We need the large pulley for an idler shaft in a robot's wrist drive. Its belt runs well below the place where the pulley can be fixed to the shaft, with a bearing housing in between.

Call the underside of the fixing point z = 0. From there up, a keyless clamping bush grips the 12 mm shaft: Ø18 outside, 14 mm long, with a Ø32 flange on top. The belt is 5 mm pitch GT, 12 mm wide, with its middle at z = -22. The motor's pulley has 18 teeth, and the reduction must be 10:3.

The housing does not turn. It has a Ø42 boss up to z = -4 and a plate whose top is at z = -30. Another belt passes on both sides at y = ±34, between z = 2 and 17.

Peak torque is 8.3 N m at the shaft, top speed 1,300 rpm. Make 400 a year.

The belt has to run round the housing while the grip sits above it, so the pulley is a bell. It is turned from 6061-T6, with the teeth milled.

A reduction of 10:3 from 18 teeth gives 60 teeth. Their face is 14 mm wide, from z = -29 to -15, 1 mm above the fixed plate. Inside, a Ø45 bore runs up to z = 0 and clears the boss by 1.5 mm all round and 4 mm above.

The hub is Ø56, so it passes between the other belt's runs with 6 mm on each side. At the top it has an Ø18 bore, 14 mm long, for the bush. The 19 mm of metal round this bore takes the bush's pressure.

A Ø78 recess under the rim removes metal that carries nothing. It leaves a 6 mm web between rim and hub, for a belt pull of only 8.3/0.0477 = 174 N.

The part in build123d (millimetres):

```python
"""Idler pulley. A bell that hangs over the carrier; z = 0 is the underside of its hub."""

import math
from collections import namedtuple
from build123d import *

LEAD_IN = 0.5


def polar(radius, angle, centre=(0, 0)):
    return centre[0] + radius * math.cos(math.radians(angle)), centre[1] + radius * math.sin(math.radians(angle))


CARRIER_Z = 34
Belt = namedtuple("Belt", "first second teeth z width")
IDLER_BELT = Belt(60, 18, 74, 50, 12)
BELT_PITCH = 5
BELT_LAND = 0.57
BELT_FLOAT = 2
GROOVE = [(1.98, 0), (1.65, 0.12), (1.47, 0.43), (1.32, 0.99), (1.04, 1.5)]  # half width and depth along the tip radius and the flank
GROOVE_DEPTH = 1.97


def pitch_radius(teeth):
    return BELT_PITCH * teeth / (2 * math.pi)


BEARING = (12, 32, 10)  # 6201
SPACER_L = 8
CARRIER_BOSS_D = 42
CARRIER_LIP = (27, 2)
IDLER_HUB, IDLER_WEB = (56, 14), 6  # diameter and length; the bell's floor
LOCK_D = 18
PULLEY_RECESS_D = 78
UP, DOWN = Rot(0, 0, 0), Rot(180, 0, 0)


def spots(points, z, way=UP):
    """Places on a level face that looks up or down."""
    return [Pos(x, y, z) * way for x, y in points]


def half_section(*points):
    """A sketch of (radius, z) points, to revolve about z."""
    with BuildSketch(Plane.XZ) as sketch:
        with BuildLine():
            Polyline(*points, close=True)
        make_face()
    return sketch.sketch


def turned(*points):
    with BuildPart() as part:
        revolve(half_section(*points), Axis.Z)
    return part.part


def sleeve(bore, outside, z0, z1, edge=0.3):
    """A ring with broken outer edges."""
    r = outside / 2
    return turned((bore / 2, z0), (r - edge, z0), (r, z0 + edge), (r, z1 - edge), (r - edge, z1), (bore / 2, z1))


def sink(places, *steps):
    """Cuts a hole of (radius, depth) steps at each place."""
    tool = turned((0, 0), *[(r, -depth) for r, depth in steps], *([(0, -steps[-1][1])] if steps[-1][0] else []))
    with Locations(*places):
        add(tool, mode=Mode.SUBTRACT)


def plain_holes(places, d, depth):
    sink(places, (d / 2, 0), (d / 2, depth))


def seat(place, d, depth, edge=LEAD_IN):
    """A bore with a lead-in."""
    sink([place], (d / 2 + edge, 0), (d / 2, edge), (d / 2, depth))


def tip_radius(teeth):
    return pitch_radius(teeth) - BELT_LAND


def face_width(belt):
    return belt.width + BELT_FLOAT


def pulley_teeth(teeth, z):
    """A 5GT pulley's outline, with a groove on +x."""
    tip = tip_radius(teeth)
    pitch = [(-u, depth) for u, depth in GROOVE] + [(0, GROOVE_DEPTH)] + GROOVE[::-1] + [(math.pi * tip / teeth, 0)]
    points = [polar(tip - depth, 360 * k / teeth + math.degrees(u / (tip - depth))) for k in range(teeth) for u, depth in pitch]
    with BuildSketch(Plane.XY.offset(z)) as sketch:
        add(Face(Wire([Edge.make_three_point_arc(*arc) for arc in zip(points[::2], points[1::2], points[2::2] + points[:1])])))
    return sketch.sketch


def belt_edges(belt, zero):
    return belt.z - zero - face_width(belt) / 2, belt.z - zero + face_width(belt) / 2


BEARINGS_Z = [CARRIER_Z + CARRIER_LIP[1] + k * (BEARING[2] + SPACER_L) for k in (0, 1)]
IDLER_HUB_Z = BEARINGS_Z[1] + BEARING[2] + SPACER_L

low, high = belt_edges(IDLER_BELT, IDLER_HUB_Z)
with BuildPart() as part:
    extrude(pulley_teeth(IDLER_BELT.first, low), high - low)
    add(sleeve(0, IDLER_HUB[0], high - 1, IDLER_HUB[1], LEAD_IN))
    plain_holes(spots([(0, 0)], low, DOWN), PULLEY_RECESS_D, high - low - IDLER_WEB)
    plain_holes(spots([(0, 0)], low, DOWN), CARRIER_BOSS_D + 3, -low)
    seat(Pos(0, 0, IDLER_HUB[1]), LOCK_D, IDLER_HUB[1])

result = part.part
```
